This piece roofs the chamber of a diaphragm pump and leads air in on one side and out on the other. Datum: centre of its underside.

- Below: a diaphragm clamped flush outside 88 mm, with a bead on a 94.2 mm circle, 1.8 mm high, 2.8 mm wide tapering to 1.6. Four M5 screws at x, y ±40.5.
- At top of stroke a 60 mm disc reaches z 6.5; it rocks with its rod, and just off the top its edge rises to z 6.65; a hollow in its middle is 16 mm wide and 2.2 mm deep. Dead space: 5 cm³ at most.
- Above: a 99.2 mm cover on a flat gasket; M4 screws at (−3, 0) and (±30.5, ±30.5), gauge passages at (0, ±39.5).
- Valves: two steel reeds, 0.076 mm thick, 10 mm wide, 19 mm from M3 screw to tip centre.
- 1/4 NPT hose fittings toward ±y. Room for foam filters; pulsation damped.
- 4.4 bar on one side, 0.15 bar absolute on the other; 80 °C.
- 10,000 a year.

Two separate air paths have to fit over one chamber. I open all rooms and channels upward, so that a die forms them in A380 and a single flat gasket closes them.

A 5 mm wall at 45° parts the sides, under three of the cover screws. With 0.53 N/mm² across it and 18 mm of height at most, it bends to 6 × (0.53 × 18² / 2) / 5² = 21 MPa.

The roof lies at 6.9 mm, 0.4 mm over the disc at the top of its stroke and 0.25 mm over its edge as it rocks, and slopes down with the diaphragm. The inlet reed's screw sits at the centre, where the disc is hollow.

The valve openings are slots, 12 mm long and at most 3 mm wide, since a thin reed must bridge them under pressure. Between port and valve, on each side, the air crosses a filter pocket, an S-shaped channel 4.4 mm wide that damps the pulses, and a larger filter room. A raised rim locates the cover.

The part in CadQuery (millimetres):

```python
"""Head."""

import cadquery as cq
from math import radians, tan

M3 = (3, 0.5, 2.5)
M4 = (4, 0.7, 3.3)
M5 = (5, 0.8, 4.2)
NPT_4 = (13.25, 1.411, 11.4)  # 1/4 NPT, ASME B1.20.1, at the small end; ports and bought fittings are drawn plain
CLEAR = {M3: 3.4, M4: 4.5, M5: 5.5}
POINT = 140  # carbide drills
COVER_CORES, PORT_CORE = [(3.2, 9.5, 1)] + 4 * [(3.2, 15, 1)], (10.6, 12, 2)  # cored, then drilled and tapped
REED_TAP = (M3, 5.1)
COVER_TAP = (M4, 8)
PORT_TAP = (NPT_4, 13.8)
STOCK = 0.5
THROAT_R = 44
FLANGE = 107.5
BOLT = 40.5
HEAD_BOLTS = [(x, y) for x in (BOLT, -BOLT) for y in (-BOLT, BOLT)]
THROW = 2.5
DISC_D = 60
RETAINER_T = 4
BEAD = [(45.4, -1), (48.8, -1), (47.9, 1.8), (46.3, 1.8)]  # on the diaphragm's rim, and its groove in the head
HEAD_STEPS, DRUM_R, RIM_Z, PORT_Z, PORT_W, SCALLOP_R = (3.4, 5.2, 7), 52.5, 27, 14.2, 24, 6.3
PORT_Y = 52.8
LAND, FLOOR, ROOF_GAP, ROOM_R, DIVIDER = 24.5, 11, 0.4, 46.5, 5
ROOF, ROOF_R = THROW + RETAINER_T + ROOF_GAP, DISC_D / 2
POCKET_X, POCKET_Y, POCKET_W, CHANNEL_W, CHANNEL_Y, CHAMBER_Y = (-15, 8), -39.5, 9.5, 4.4, (-29, -21.5), -16.5
POST_AT, POST_D = (26, -4.7), 3.6
CHAMBER = [(-50, CHAMBER_Y), (20, CHAMBER_Y), (20, -50), (50, -50), (50, 50), (-50, 50)]
CORINGS = [[(left, -50), (right, -50), (right, y), (left, y)] for left, right, y in ((-30, -20.2, -20), (10.5, 17.5, -33))]
FLOOR_FALL = [(30, FLOOR), (36, 6.5)]  # the floor follows the roof under it
VALVE_R, VALVE_ANGLE, VALVE_SLOT, SLOT_AT, SEAT_W, SEAT_DEEP = 19, 10, (12, 3), 16, 11.113, 0.3
REED_W = 10
COVER_R = 49.6
COVER_BOLT = 30.5
COVER_SCREWS = [(-3, 0)] + [(x, y) for x in (-COVER_BOLT, COVER_BOLT) for y in (-COVER_BOLT, COVER_BOLT)]  # one is off centre, so that cover and gasket fit one way only
BOSS_R = 5.6


def slope(degrees):
    return tan(radians(degrees))


def spin(degrees):
    return cq.Location((0, 0, 0), (0, 0, 1), degrees)


def flipped(x, y, z):
    """A place whose z points down."""
    return cq.Location((x, y, z), (1, 0, 0), 180)


def placed(tool, *locations):
    return cq.Workplane().newObject([shape.moved(place) for place in locations for shape in tool.vals()])


def peg(d, height, taper):
    return cq.Workplane(obj=cq.Solid.makeCone(d / 2, d / 2 - height * slope(taper), height))


def turned(*points):
    """The solid that an outline of (radius, z) sweeps round z."""
    return cq.Workplane("XZ").polyline(points).close().revolve(360, (0, 0), (0, 1))


def drill_depth(thread, depth):
    return round(depth + 1.6 * thread[1], 1)


def tapped(thread, depth, point=POINT):
    """A blind tapped hole below z = 0, with the drill's run-on and point."""
    r, core, deep = thread[0] / 2, thread[2] / 2, drill_depth(thread, depth)
    return turned((0, 1), (r, 1), (r, -depth), (core, -depth), (core, -deep), (0, -deep - core / slope(point / 2)))


def air_rooms(turn):
    """The filter chamber, the port pocket, a blind pocket beside it that keeps the walls even, and the deep start of the muffler."""
    rooms = cq.Sketch()
    for outline in (CHAMBER, *CORINGS):
        rooms = rooms.polygon([*outline, outline[0]])
    rooms = (
        rooms.push([(sum(POCKET_X) / 2, POCKET_Y)])
        .rect(POCKET_X[1] - POCKET_X[0], POCKET_W)
        .reset()
        # one side of the head's dividing wall, less the screw bosses as that side sees them
        .circle(ROOM_R, mode="i")
        .push([spin(45) * cq.Location((0, -DIVIDER / 2 - ROOM_R, 0))])
        .rect(3 * ROOM_R, 2 * ROOM_R, mode="i")
        .reset()
        .push([spin(turn) * cq.Location((x, y, 0)) for x, y in COVER_SCREWS])
        .circle(BOSS_R, mode="s")
        .reset()
        .clean()
    )
    return (
        cq.Workplane()
        .newObject(rooms.wires().vals())
        .toPending()
        .offset2D(-1.3)
        .offset2D(1.3)  # rounds the corners
    )


def muffler():
    """The S-shaped channel from the port pocket to the filter chamber."""
    first, second = CHANNEL_Y
    points = [(0, POCKET_Y), (15, POCKET_Y), (15, first), (-16, first), (-16, second), (24, second)]
    path = cq.Wire.makePolygon([cq.Vector(x, y, 0) for x, y in points]).fillet(3.7)
    return cq.Workplane().newObject(path.offset2D(CHANNEL_W / 2)).toPending()


def port_cores():
    return placed(peg(*PORT_CORE), *[port * flipped(0, 0, STOCK) for port in PORTS])


def head_casting():
    high = RIM_Z - HEAD_STEPS[0]
    port_pads = cq.Workplane(origin=(0, 0, HEAD_STEPS[0])).rect(PORT_W, 2 * PORT_Y + 0.4).extrude(high, taper=1)
    valve_slot = cq.Workplane().slot2D(*VALVE_SLOT).extrude(FLOOR - ROOF + 1, taper=4)
    reed_pad = cq.Workplane().center(VALVE_R / 2, 0).slot2D(VALVE_R + REED_W, REED_W).extrude(5, taper=4)

    rooms = cq.Workplane()
    for turn in (0, 180):
        for outline, floor in ((air_rooms(turn), FLOOR_FALL[1][1]), (muffler(), FLOOR + 0.5)):
            room = outline.extrude(LAND + STOCK - floor, taper=2).mirror("XY")
            rooms = rooms.union(placed(room, cq.Location((0, 0, LAND + STOCK)) * spin(turn)))
    rooms = rooms.cut(turned((0, FLOOR), *FLOOR_FALL, (0, 0)))
    rooms = rooms.cut(placed(reed_pad, OUTLET_VALVE * cq.Location((0, 0, SEAT_DEEP - 5))))

    head = cq.Workplane()
    for k, (low, top) in enumerate(zip((-STOCK, *HEAD_STEPS), HEAD_STEPS)):
        flange = cq.Sketch().rect(FLANGE - 1.6 * k, FLANGE - 1.6 * k).vertices().fillet(4.5).reset()
        head = head.union(cq.Workplane(origin=(0, 0, low)).placeSketch(flange).extrude(top - low, taper=3))
    head = head.union(peg(2 * DRUM_R, high, 1).translate((0, 0, HEAD_STEPS[0]))).union(port_pads)

    head = head.cut(placed(peg(2 * COVER_R + 1.2, RIM_Z - LAND - STOCK, 5), flipped(0, 0, RIM_Z)))
    # room for the screws and their key
    scallop = peg(2 * SCALLOP_R + 0.8, RIM_Z - HEAD_STEPS[-1], 1.2)
    head = head.cut(placed(scallop, *[flipped(x, y, RIM_Z) for x, y in HEAD_BOLTS]))
    head = head.cut(cq.Workplane(origin=(0, 0, LAND)).polarArray(DRUM_R, 45, 360, 4).rect(10, 11).extrude(RIM_Z - LAND))

    head = head.cut(rooms).cut(port_cores())
    for (x, y), core in zip(COVER_SCREWS, COVER_CORES):
        head = head.cut(placed(peg(*core), flipped(x, y, LAND + STOCK)))
    post = peg(POST_D, LAND - FLOOR - 2, 2.5)
    head = head.union(placed(post, *[spin(turn) * cq.Location((*POST_AT, FLOOR)) for turn in (0, 180)]))
    head = head.cut(placed(valve_slot, *[spin(VALVE_ANGLE) * flipped(x, 0, FLOOR) for x in (SLOT_AT, SLOT_AT - 2 * VALVE_R)]))

    r = DISC_D / 2  # the roof follows the retainer and the diaphragm at the top of the stroke
    head = head.cut(turned((0, -1), (THROAT_R + 0.3, -1), (THROAT_R, 0.55), (r + 4, THROW + 0.3), (r + 0.8, THROW + 0.75), (ROOF_R, ROOF - STOCK), (0, ROOF - STOCK)))
    return head.cut(turned(*BEAD))


PORTS = [cq.Location((0, s * PORT_Y, PORT_Z), (1, 0, 0), -90 * s) for s in (-1, 1)]  # inlet, outlet
INLET_VALVE = spin(VALVE_ANGLE) * flipped(0, 0, ROOF + SEAT_DEEP)
OUTLET_VALVE = spin(VALVE_ANGLE) * cq.Location((-2 * VALVE_R, 0, FLOOR - SEAT_DEEP))

head = (
    head_casting()
    .cut(cq.Workplane().rect(2 * FLANGE, 2 * FLANGE).extrude(-10 * STOCK))
    .cut(cq.Workplane().circle(ROOF_R).extrude(ROOF))
    .cut(cq.Workplane(origin=(0, 0, LAND)).circle(COVER_R + 0.3).extrude(RIM_Z))
    .cut(placed(tapped(*COVER_TAP), *[cq.Location((x, y, LAND)) for x, y in COVER_SCREWS]))
)
for middle, z in ((VALVE_R / 2, ROOF), (-1.5 * VALVE_R, FLOOR - SEAT_DEEP)):  # seats of the inlet and outlet reeds
    seat = (
        cq.Workplane(origin=(0, 0, z))
        .transformed(rotate=(0, 0, VALVE_ANGLE))
        .center(middle, 0)
        .slot2D(VALVE_R + SEAT_W, SEAT_W)
        .extrude(SEAT_DEEP)
    )
    head = head.cut(seat)
head = (
    head.cut(placed(tapped(*REED_TAP), INLET_VALVE, OUTLET_VALVE))
    .cut(placed(tapped(*PORT_TAP), *PORTS))
    .cut(cq.Workplane().pushPoints(HEAD_BOLTS).circle(CLEAR[M5] / 2).extrude(RIM_Z))
)

result = head
```
